Job: hold the lower edge of a robot's plastic skirt at one screw. Six places on each robot, 360 pieces a year.

Measure from the underside of the chassis plate, at the skirt's upright inner face. The plate has two M4 threads, 24 mm apart along the skirt and 20 mm in from that face. The skirt's M4 screw comes from outside, 66 mm below the plate and midway between those threads. Its hole in the skirt is 6 mm wide and gives the adjustment.

Someone's shoe may push the skirt in at this screw with 200 N. The place is indoors, but near wet floors.

A laser scanner sits behind: stay within 39 mm of the skirt's face. It also looks out under the skirt, so nothing may reach lower than 76 mm below the plate.

This is a plain angle, laser-cut and bent from 4 mm mild steel, then zinc plated against mop water.

The leg hangs 72 mm down, which leaves 4 mm of metal below the skirt's screw and stays 4 mm above the scanner's view. The foot runs 27 mm inward under the plate, with two 4.5 mm holes, and keeps 12 mm from the scanner.

The shoe sets the thickness. 200 N × 66 mm is 13.2 N m, from the bend to the foot's screws. Between their holes and beside them 29 by 4 mm is left, which gives 171 MPa. In 3 mm sheet it would be 303 MPa, and the foot would yield.

The same 4 mm holds nearly six turns of M4, so the skirt's screw goes straight into a tapped hole and needs no nut behind it. The leg is as wide as the foot, so the blank is a simple strip.

CAD program (FreeCAD, mm):

```python
"""Skirt hanger. y is up, z points out to the skirt, and the origin lies on the plate's underside at the skirt's inner face."""

import math

import FreeCAD as App
import Part
from FreeCAD import Vector

THICK, THICK_R = 4, 4  # bent steel sheet, thick enough to tap M4, and its inside radius
CLEAR = {2.5: 2.9, 3: 3.4, 4: 4.5, 5: 5.5, 6: 6.6, 8: 9}  # ISO 273 medium
SIDES = (1, -1)
SKIRT_SCREW_Z = (149, 260)
MID_Z = 215
LEG_END = 6
FOOT_W = 38
FOOT_PITCH = 24
HANGER_FOOT = 20
DOWN = Vector(0, 0, -1)  # named for the robot's axes; on this part it points inward


def bent_strip(leg, foot, thickness, radius, x):
    """The section of bent sheet, with its leg along -y and its foot along -z."""
    outer = radius + thickness
    middle = Vector(x, -outer, -outer)
    diagonal = Vector(0, math.sqrt(0.5), math.sqrt(0.5))
    a = Vector(x, 0, -foot)
    b = Vector(x, 0, -outer)
    c = Vector(x, -outer, 0)
    d = Vector(x, -leg, 0)
    e = Vector(x, -leg, -thickness)
    f = Vector(x, -outer, -thickness)
    g = Vector(x, -thickness, -outer)
    h = Vector(x, -thickness, -foot)
    curves = [
        Part.LineSegment(a, b),
        Part.Arc(b, middle + diagonal * outer, c),
        Part.LineSegment(c, d),
        Part.LineSegment(d, e),
        Part.LineSegment(e, f),
        Part.Arc(f, middle + diagonal * radius, g),
        Part.LineSegment(g, h),
        Part.LineSegment(h, a),
    ]
    return Part.Face(Part.Wire([curve.toShape() for curve in curves]))


height = MID_Z - SKIRT_SCREW_Z[0]
width = FOOT_W
reach = HANGER_FOOT
foot_end = reach + 14 / 2

part = bent_strip(height + LEG_END, foot_end, THICK, THICK_R, -width / 2).extrude(Vector(width, 0, 0))
corners = [
    e for e in part.Edges
    if abs(e.CenterOfMass.z + foot_end) < 1e-4 and abs(abs(e.CenterOfMass.x) - width / 2) < 1e-4
]
part = part.makeFillet(3, corners)

holes = [
    Part.makeCylinder(CLEAR[4] / 2, THICK + 2, Vector(side * FOOT_PITCH / 2, 1, -reach), Vector(0, -1, 0))
    for side in SIDES
]
holes.append(Part.makeCylinder(4 / 2, THICK + 2, Vector(0, -height, 1), DOWN))

result = part.cut(holes)
Part.show(result)
```
